Needed: 10,000 a year of the top piece of a small diaphragm pump, which sits in a pipette controller's grip. It holds down the valve sheet and connects two hoses. Origin: the pump's centre, on the chamber plate's top face; z up.

- Chamber plate: 20 x 22 mm (x, y), 3.5 mm thick. Screws 1.7 x 10 at x, y ±7.5 pass through both parts into a frame 4 mm thick and must not come out below it.
- Valve sheet: 17.2 mm across, 0.7 mm thick, with a flat 6.6 mm from the centre, 240° round from x. Its 1 mm beads must be squeezed to 0.75.
- Inlet flap, 3.2 mm wide, at x -2.25, y 3.9: closes up against this part.
- Outlet flap, same width, at x 4.5, y 0, hinged 2.2 mm toward -y: its tip swings up 0.8 mm.
- Silicone hoses, bore 2.5 mm, outside 4, are pushed on 5 mm from above.
- Flow 5 mL/s; up to 30 kPa.

Acetal suits this piece because its hose barbs are slender, with a wall of only 0.55 mm at the tip, and must survive hoses being pushed on. It is injection moulded with both barbs in place.

The plate is 2.6 mm thick. With the 3.5 mm chamber plate that leaves 3.9 mm of each 10 mm screw in the 4 mm frame. A recess 0.75 mm deep sets the squeeze of the sheet's beads, and its flat lets the sheet in at one angle only.

The inlet hole opens straight onto its flap, which overlaps the 1.2 mm hole by 1 mm all round. Over the outlet flap the recess goes 0.8 mm deeper, so the tip can rise freely.

Each barb has a 2.75 mm shank and a 3.25 mm crest, both larger than the hose's bore. At 30 kPa the air pushes a hose off with just 0.03 x 8.3 = 0.25 N. Through 1.2 mm holes, 5 mL/s averages 4.4 m/s, which costs little pressure.

The part in CadQuery (millimetres):

```python
"""Port cover."""

import math
import cadquery as cq

GASKET_GAP = 0.75
BARB_L = 5.5
BARB_SHANK = 2.75
BARB_CREST = 3.25
BARB_TIP = 2.3
BARB_BORE = 1.2
PUMP_L = 20
PUMP_W = 22
PUMP_SCREW = 7.5
PORTS_T = 2.6
FLAP_R = 4.5
FLAP_ANGLE = 120
FLAP_W = 3.2
FLAP_ROOT = 2.2
FLAP_SLIT = 0.8
SHEET_D = 17.2
SMALL_CLEAR = 1.9
OUTLET = (FLAP_R, 0)
INLET = (
    FLAP_R * math.cos(math.radians(FLAP_ANGLE)),
    FLAP_R * math.sin(math.radians(FLAP_ANGLE)),
)


def barb():
    """A hose barb along Z."""
    shank, shoulder = BARB_SHANK / 2, BARB_L - 2.3
    return (
        cq.Workplane("XZ")
        .polyline([
            (0, 0),
            (shank, 0),
            (shank, shoulder - 0.15),
            (BARB_CREST / 2, shoulder),
            (BARB_TIP / 2, BARB_L),
            (0, BARB_L),
        ])
        .close()
        .revolve(360, (0, 0, 0), (0, 1, 0))
    )


def pump_plate(thickness, hole):
    outline = cq.Sketch().rect(PUMP_L, PUMP_W).vertices().fillet(3)
    screws = (
        cq.Workplane("XY")
        .rarray(2 * PUMP_SCREW, 2 * PUMP_SCREW, 2, 2)
        .circle(hole / 2)
        .extrude(10, both=True)
    )
    return cq.Workplane("XY").placeSketch(outline).extrude(thickness, taper=1).cut(screws)


def flap_pocket(grow, depth):
    """Room for a flap over the outlet; its root lies toward -y."""
    r = FLAP_W / 2 + grow
    return (
        cq.Workplane("XY", origin=(*OUTLET, 0))
        .moveTo(-r, -FLAP_ROOT)
        .lineTo(r, -FLAP_ROOT)
        .lineTo(r, 0)
        .threePointArc((0, r), (-r, 0))
        .close()
        .extrude(depth)
    )


def sheet_pocket(grow, depth):
    r = SHEET_D / 2 + grow
    # a flat keys the sheet
    flat = (
        cq.Workplane("XY")
        .center(r, 0)
        .rect(4, SHEET_D)
        .extrude(depth)
        .rotate((0, 0, 0), (0, 0, 1), 2 * FLAP_ANGLE)
    )
    return cq.Workplane("XY").circle(r).extrude(depth).cut(flat)


cover = pump_plate(PORTS_T, SMALL_CLEAR)
for x, y in (INLET, OUTLET):
    cover = cover.union(barb().translate((x, y, PORTS_T)))

bores = (
    cq.Workplane("XY")
    .pushPoints([INLET, OUTLET])
    .circle(BARB_BORE / 2)
    .extrude(PORTS_T + BARB_L + 1)
)

result = (
    cover
    .cut(sheet_pocket(0.2, GASKET_GAP))
    .cut(flap_pocket(FLAP_SLIT, GASKET_GAP + 0.8))
    .cut(bores)
)
```
